A water pipe runs round the hull of an underwater robot in two halves. They meet over the deck, where a hose brings flushing water at 20 bar. I need the joint that connects all three, 60 a year.

Take the point where the branch axis crosses the pipe axis as datum. Both steel tubes are 22 mm outside with 3 mm walls, lie in one line, and stop 10 mm either side of the datum. The branch leaves at right angles, rearward. It is a separate threaded nipple with a spigot 15.8 mm in diameter and 4 mm long, and a 22 mm shoulder behind it. All three will be permanently joined. Nothing else comes near. The joint should also hold the tubes in line while they are being joined.

The simplest form is a sleeve over both tube ends. It is turned from S235 bar, which welds readily to the tubes.

The bore is 22.3 mm, so the 22 mm tubes slide in and align themselves. At 56 mm long, the sleeve covers 18 mm of each tube and leaves the 20 mm gap between them open to the branch.

The outside is 32 mm, which makes the wall 4.85 mm. That is enough for the nipple's 4 mm spigot to sit in the wall without standing in the water's way. Pressure hardly matters: 2 MPa × 22.3/(2 × 4.85) is under 5 MPa.

One 16 mm hole is drilled through one side at mid length for the spigot. The outer ends have 1 mm chamfers.

CAD program (build123d, mm):

```python
"""Rail tee.

The origin is on the pipe's axis at one end of the sleeve; z runs along the pipe and x points along the branch.
The datum, where the two axes cross, lies at z = 28.
"""

from build123d import *

RAIL_D = 22
NIPPLE_SPIGOT = 16
CUT = Mode.SUBTRACT
UP = (Align.CENTER, Align.CENTER, Align.MIN)


def rod(d, start, end, mode=Mode.ADD):
    """A cylinder between two points."""
    way = Vector(end) - Vector(start)
    with Locations(Plane(Vector(start), z_dir=way)):
        Cylinder(d / 2, way.length, align=UP, mode=mode)


def spin(points, plane=Plane.XY, mode=Mode.ADD):
    """Revolves (diameter, z) points about the plane's normal."""
    with BuildSketch(Plane(plane.origin, plane.x_dir, -plane.y_dir)) as section:
        Polygon(*[(d / 2, z) for d, z in points], align=None)
    revolve(section.sketch, Axis(plane.origin, plane.z_dir), mode=mode)


def stepped(steps, chamfer=0.5, inside=False):
    """(diameter, z) points of a turned outline from z = 0; steps are (diameter, end), and outer corners are chamfered."""
    points, start, sign = [], 0, 1 if inside else -1
    for k, (d, end) in enumerate(steps):
        free = [j in (-1, len(steps)) or sign * (steps[j][0] - d) > 3 * chamfer for j in (k - 1, k + 1)]
        points += [(d + 2 * sign * chamfer, start), (d, start + chamfer)] if free[0] else [(d, start)]
        points += [(d, end - chamfer), (d + 2 * sign * chamfer, end)] if free[1] else [(d, end)]
        start = end
    return points


def turned(shape):
    """A turned body from its outside and its bore, if it has one."""
    outside, bore = shape
    spin(outside + (bore or [(0, 0), (0, outside[-1][1])])[::-1])


TEE_D, TEE_L = 32, 56
TEE = (stepped([(TEE_D, TEE_L)], 1), stepped([(RAIL_D + 0.3, TEE_L)], inside=True))

with BuildPart() as sleeve:
    turned(TEE)
    rod(NIPPLE_SPIGOT, (0, 0, TEE_L / 2), (TEE_D, 0, TEE_L / 2), CUT)

result = sleeve.part
```
